Two 6205-2RS bearings share a 25 mm axle in a robot's road wheel, and something has to hold their inner rings 22 mm apart. An M12 screw in the axle's end clamps the whole stack with about 40 kN, and all of it passes through this part.

The inner rings are 33.6 mm across outside, and the hub that turns round the part has a 44 mm bore. It must slide on by hand and mustn't touch the bearings' seals. Wheels get washed and stand in water. The yearly need is 600.

This is a plain sleeve in pure compression. Its length is given, so the section is what I choose. The bore is 25.5 mm, half a millimetre over the axle, which slides on freely. The outside is 32 mm, just inside the 33.6 mm inner ring, so it bears on the ring alone and stays off the seals.

That leaves 293 mm², and 40 kN gives 136 MPa. At the ends, behind 0.3 mm chamfers, it is 167 MPa. Mild steel yields at 235, so it holds. With a 29 mm outside the section would be only 150 mm², and the sleeve would yield at 267 MPa.

It is turned from tube and faced at both ends, because faces out of square would tilt the inner rings when the screw is tightened. Zinc plating keeps rust off in the wet.

CAD program (CadQuery, mm):

```python
"""Bearing spacer."""

import cadquery as cq

BEARING_W = 15
HUB_L = 52
SPACER_D, SPACER_BORE, SPACER_L = 32, 25.5, HUB_L - 2 * BEARING_W

result = (
    cq.Workplane("XY")
    .circle(SPACER_D / 2)
    .circle(SPACER_BORE / 2)
    .extrude(SPACER_L)
    .edges("%CIRCLE")
    .chamfer(0.3)
)
```
